Four filter trays stand in a row at the front of a pipetting robot's deck. Design the plate that holds them.

- **Trays:** body 84 x 121 mm with 9 mm corners; rim 88 x 131 mm, 2 mm thick, with 11 mm corners. The long side runs front to back, and rims lie level with the plate's top.
- **Datum:** middle of the front edge of the plate's place; x right, y rear.
- **Place:** 394 mm wide, 151.25 mm deep front to back, 5 mm thick, in a frame that is open below from x -188 to 188 and y 15 to 144.
- **Pins:** two, 4 mm, standing 3 mm up at (-180, 7) and (180, 7).
- **Robot:** the head's middle reaches x -143 to 143. The trays' centres lie at y 82.
- **Load:** a hand presses a tray home with 50 N.
- **Use:** salt buffers; the plate lifts out for cleaning.
- **Quantity:** 100 a year.

The head's reach sets the spacing. Four centres spread over 286 mm come out 95.3 mm apart, and the outer trays are then just within reach.

Each bay is an 85 x 122 mm opening inside an 89 x 132 mm ledge, so body and rim both have 0.5 mm or so of play all round. The ledge is 2 mm deep, which brings the rim level with the top and leaves 3 mm of metal beneath it. Between neighbouring ledges a full-thickness rib 6.3 mm wide remains. If it takes 25 N in the middle of its 129 mm span, it sees about 31 N/mm², which 5052-H32 carries easily.

The outline and openings are laser-cut from 5 mm sheet. Ledges are milled from above, and a blind round hole and slot for the pins from below. The slot runs along x, so the 360 mm between the pins needn't match exactly. Anodising finishes it.

The model, in build123d:

```python
"""Bay plate. The origin lies 333 mm behind the brief's datum, level with the plate's top."""

from build123d import *

DECK_T = 5
SEAM = 0.5
DECK_X = 197
DECK_FRONT = -181.75
BAY_FRONT, BAY_PITCH, BAY_Y = -333, 95.3, -251
BAY_OPENING, BAY_LEDGE, LEDGE_DEEP = (85, 122, 9), (89, 132, 11), 2
HOLDER_Y = -133.7
PLATE_PINS = {  # each plate has a round hole for the first pin and a slot for the second
    "Left rack": [(-186, 70), (-186, -140)],
    "Drying plate": [(-45, 23), (50, 23)],
    "Centre rack": [(-45, 7), (50, 7)],
    "Holder plate": [(-53, HOLDER_Y), (55.5, HOLDER_Y)],
    "Cup plate": [(189, -10), (189, 98)],
    "Right rack": [(186, -60), (186, -140)],
    "Bay plate": [(-180, -326), (180, -326)],
}
PIN_HOLE, PIN_HOLE_DEEP, PIN_SLOT = 4.1, 3.5, 2
CUT = Mode.SUBTRACT


def oblong(x, y, radius=0, mode=Mode.ADD):
    """A rectangle between two values on each axis of a sketch."""
    with Locations((sum(x) / 2, sum(y) / 2)):
        if radius:
            RectangleRounded(max(x) - min(x), max(y) - min(y), radius, mode=mode)
        else:
            Rectangle(max(x) - min(x), max(y) - min(y), mode=mode)


def circles(d, points, mode=CUT):
    with Locations(*points):
        Circle(d / 2, mode=mode)


def both(half):
    return (-half, half)


def in_line(count, pitch):
    return [(k - (count - 1) / 2) * pitch for k in range(count)]


def deck_outline(x, y):
    """A plate between its seams."""
    oblong((x[0] + SEAM / 2, x[1] - SEAM / 2), (y[0] + SEAM / 2, y[1] - SEAM / 2), 1)


def pin_holes(name):
    """A blind hole and a blind slot underneath, by which a plate is located on its two pins."""
    first, second = PLATE_PINS[name]
    with BuildSketch(Plane.XY.offset(-DECK_T)) as holes:
        circles(PIN_HOLE, [first], Mode.ADD)
        with Locations(second):
            SlotCenterToCenter(PIN_SLOT, PIN_HOLE, rotation=90 if first[0] == second[0] else 0)
    extrude(holes.sketch, amount=PIN_HOLE_DEEP, mode=CUT)


bays = [(x, BAY_Y) for x in in_line(4, BAY_PITCH)]
with BuildPart() as plate:
    with BuildSketch():
        deck_outline(both(DECK_X), (BAY_FRONT, DECK_FRONT))
        with Locations(*bays):
            RectangleRounded(*BAY_OPENING, mode=CUT)
    extrude(amount=-DECK_T)
    with BuildSketch(), Locations(*bays):  # ledges for the rims of the filter trays
        RectangleRounded(*BAY_LEDGE)
    extrude(amount=-LEDGE_DEEP, mode=CUT)
    pin_holes("Bay plate")

result = plate.part
```
